A small sewer crawler has an anodised aluminium hull that is open below. This part closes it, carries the main circuit board and serves as ballast.

Datum: the hull's lower face, on the centreline, midway between the axles; y runs to the rear.
- Hull face: 58 mm wide, y -127 to 112, corners 3 mm radius. It holds a 1.5 mm O-ring in a groove 1.15 mm deep, whose middle line runs at x ±26 from y -42 to 73, at x ±22 beside the screws, and across at y -99.5 and 107.5.
- M3 threads in the hull, 6 mm deep: x ±26 at y -92, -54, 85 and 107.
- Locating features in the hull for 3 mm pins, 5 mm deep: a hole at (26, 96), a lengthwise slot at (-26, -66).
- Board frame: six M3 screws at x ±13.5, y -90, -26 and 42, reaching 3.4 mm past the face.
- Gas inside at 0.5 bar; sewage outside, down to 10 m.
- Weight at least 0.8 kg.
- Nothing lower than 12 mm below the face.
- 200 a year.

Ballast within 12 mm of height asks for a dense metal that survives sewage, so the plate is 316 stainless, milled from flat stock. At 58 × 239 × 8 mm it weighs 0.87 kg. Bare stainless against wet aluminium would corrode the hull, so the plate is powder-coated, with its pin holes and threads plugged to keep them bare.

The longest stretch without screws is 139 mm. Gas at 0.05 MPa over the 52 mm between the seal lines is 2.6 N/mm, which bows an 8 mm plate by about 0.03 mm. The O-ring is squeezed by 0.35 mm, so it stays tight.

Screw heads sit in notches 3.3 mm deep, open to the side so that grit can be scraped out; 4.7 mm of steel stays under each head. The board's threads are blind and leave 2.7 mm of floor, so they cannot leak. Two reamed holes hold the 3 mm pins. The front lower edge has a 3 mm bevel to slide over deposits.

The model, in CadQuery:

```python
"""Belly plate. Closes the hull, carries the main board, and is the ballast. Its coat keeps the steel from eating the hull.

z is measured from the ground, so the hull's lower face lies at z 28.
"""

import math
import cadquery as cq

PITCH = {1.6: 0.35, 2: 0.4, 2.5: 0.45, 3: 0.5, 4: 0.7, 5: 0.8}  # ISO metric coarse
CLEAR = {1.6: 1.8, 2: 2.4, 2.5: 2.9, 3: 3.4, 4: 4.5, 5: 5.5}  # ISO 273 clearance holes
DOWEL_TIGHT = 2.98
HULL_W = 58
TAIL_Y = 112
NOSE_Y = -127
BELLY_Z = 20
HULL_Z = 28
CORNER_R = 3
SKID = 3
TAIL_SKID = 1
BELLY_SCREWS = [(s * 26, y) for s in (-1, 1) for y in (-92, -54, 85, 107)]
BELLY_DOWELS = [(26, 96), (-26, -66)]  # the second stands in a slot
BELLY_RECESS = (6.6, 3.3)  # width and depth of the notch for each screw head
BOARD_TAP = 4.5
BOARD_SCREWS = [(s * 13.5, y) for s in (-1, 1) for y in (-90, -26, 42)]


def pilot_depth(size, depth):
    return depth + 1.6 * PITCH[size]


def belly_notches():
    width, depth = BELLY_RECESS
    return (
        cq.Workplane("XY", origin=(0, 0, BELLY_Z))
        .pushPoints([(x + math.copysign(width, x), y) for x, y in BELLY_SCREWS])
        .slot2D(3 * width, width)
        .extrude(depth)
    )


plate = (
    cq.Workplane("XY", origin=(0, NOSE_Y, BELLY_Z))
    .box(HULL_W, TAIL_Y - NOSE_Y, HULL_Z - BELLY_Z, centered=(True, False, False))
    .edges("|Z")
    .fillet(CORNER_R)
)

for y, way, size in ((NOSE_Y, 1, SKID), (TAIL_Y, -1, TAIL_SKID)):
    skid = (
        cq.Workplane("YZ")
        .polyline([(y, BELLY_Z), (y + way * size, BELLY_Z), (y, BELLY_Z + size)])
        .close()
        .extrude(HULL_W, both=True)
    )
    plate = plate.cut(skid)

plate = plate.cut(belly_notches())

plate = (
    plate.copyWorkplane(cq.Workplane("XY", origin=(0, 0, HULL_Z)))
    .pushPoints(BELLY_SCREWS)
    .hole(CLEAR[3], HULL_Z - BELLY_Z)
    .pushPoints(BELLY_DOWELS)
    .hole(DOWEL_TIGHT, 4)
    .pushPoints(BELLY_DOWELS)
    .hole(DOWEL_TIGHT - 0.2, 4 + 0.6)
    .pushPoints(BOARD_SCREWS)
    .hole(3, BOARD_TAP)
    .pushPoints(BOARD_SCREWS)
    .hole(3 - PITCH[3], pilot_depth(3, BOARD_TAP))
)

result = plate
```
